Each track of a crawler runs between two 5 mm aluminium side plates. A drive shaft has one bearing seat in each plate's assembly, and the seats must line up again whenever the outer plate has been off for a track change. Two of these parts per track do the lining up.

- The plates' facing sides are 107 mm apart.
- Inner plate: an 8.0 mm through hole. The part stays in it for good, and nothing may stand out behind the plate.
- Outer plate: a 6.0 mm through hole. The plate slides off by hand.
- The two parts sit 244 mm apart; the wheels' rims come within 36 mm of the nearer one's axis.
- Screwed posts carry the running load. Until they are tight, a hand may push the outer plate sideways with 50 N.
- Wet, outdoors. 800 a year.

This is a long dowel, tight at one end and free at the other. I turn it from 6061-T6 bar, the plates' own metal family, so wet joints don't set up a galvanic pair.

- **Inner spigot:** 8.03 mm, a 0.03 mm press fit. It is 4.5 mm long in the 5 mm plate, so it stays below the back face.
- **Body:** 12 mm across and 107 mm long. Its shoulder squares the rod against the inner plate.
- **Outer spigot:** 5.98 mm, which leaves 0.02 mm for the plate to slide, and 5 mm long.

A 50 N push at the outer plate bends the inner spigot with 50 x 109.5 = 5,475 N mm. On an 8 mm section that is about 110 MPa, well under the alloy's yield of roughly 275. Chamfers lead both ends in.

The model, in build123d:

```python
"""Tie rod. Pressed into the inner plate, it dowels the outer one, so that the drive shaft's two seats stay in line."""

from math import acos, sin, tan
from build123d import *

BOX_Y = 138
PLATE_T = 5
PLATE_Y = 250
INNER_Y = BOX_Y + PLATE_T
SPACER_L = PLATE_Y - INNER_Y
DOWEL_D, TIE_SEAT_D = 6, 8  # the tie rods' ends: in the outer plate, and in the inner one
X = Vector(1, 0, 0)
Z = Vector(0, 0, 1)
CUT = Mode.SUBTRACT


def outline(corners, plane=Plane.XY):
    """A face through corners (x, y), or (x, y, radius) where one is rounded."""
    points, runs = [Vector(c[0], c[1]) for c in corners], []
    for k, corner in enumerate(corners):
        p = points[k]
        if len(corner) == 2:
            runs.append([p])
            continue
        a, b = (points[k - 1] - p).normalized(), (points[(k + 1) % len(points)] - p).normalized()
        half, r = acos(a.dot(b)) / 2, corner[2]
        runs.append([p + a * (r / tan(half)), p + (a + b).normalized() * (r / sin(half) - r), p + b * (r / tan(half))])
    edges = []
    for run, following in zip(runs, runs[1:] + runs[:1]):
        if len(run) == 3:
            edges.append(Edge.make_three_point_arc(*run))
        if (following[0] - run[-1]).length > 1e-6:
            edges.append(Edge.make_line(run[-1], following[0]))
    face = Face(Wire(edges))
    return plane * (face if face.normal_at().Z > 0 else -face)


def turned(profile):
    """Half section (radius, z) of a round piece."""
    return outline(profile, Plane.XZ)


def steps(lands, edge=0.5):
    """Outer profile of a shaft from lands (diameter, from, to), with each edge that stands out chamfered."""
    profile = []
    for k, (d, z0, z1) in enumerate(lands):
        r, before, after = d / 2, lands[k - 1][0] if k else 0, lands[k + 1][0] if k + 1 < len(lands) else 0
        low, high = (edge if d - other > 3 * edge else (d - other) / 2 for other in (before, after))
        profile += [(r - low, z0), (r, z0 + low)] if low > 0 else [(r, z0)]
        profile += [(r, z1 - high), (r - high, z1)] if high > 0 else [(r, z1)]
    return profile


def section(outer, inner=None):
    """Half section between an outer profile and an inner one, or the axis."""
    return turned(outer + (inner or [(0, outer[0][1]), (0, outer[-1][1])])[::-1])


TIE_ROD = [(TIE_SEAT_D + 0.03, 0.5 - PLATE_T, 0), (12, 0, SPACER_L), (DOWEL_D - 0.02, SPACER_L, SPACER_L + PLATE_T)]


def key_depth(width):
    return {4: 2.5, 5: 3, 6: 3.5}[width]


def groove(d, z, width):
    return turned([(d / 2, z), (d, z), (d, z + width), (d / 2, z + width)])


lands = TIE_ROD
grooves = ()
keys = ()

with BuildPart() as part:
    revolve(section(steps(lands)), Axis.Z)
    for spot in grooves:
        revolve(groove(*spot), Axis.Z, mode=CUT)
    for width, length, middle, d in keys:
        with BuildSketch(Plane((d / 2 - key_depth(width), 0, middle), x_dir=Z, z_dir=X)):
            SlotOverall(length, width)
        extrude(amount=width, mode=CUT)

result = part.part
```
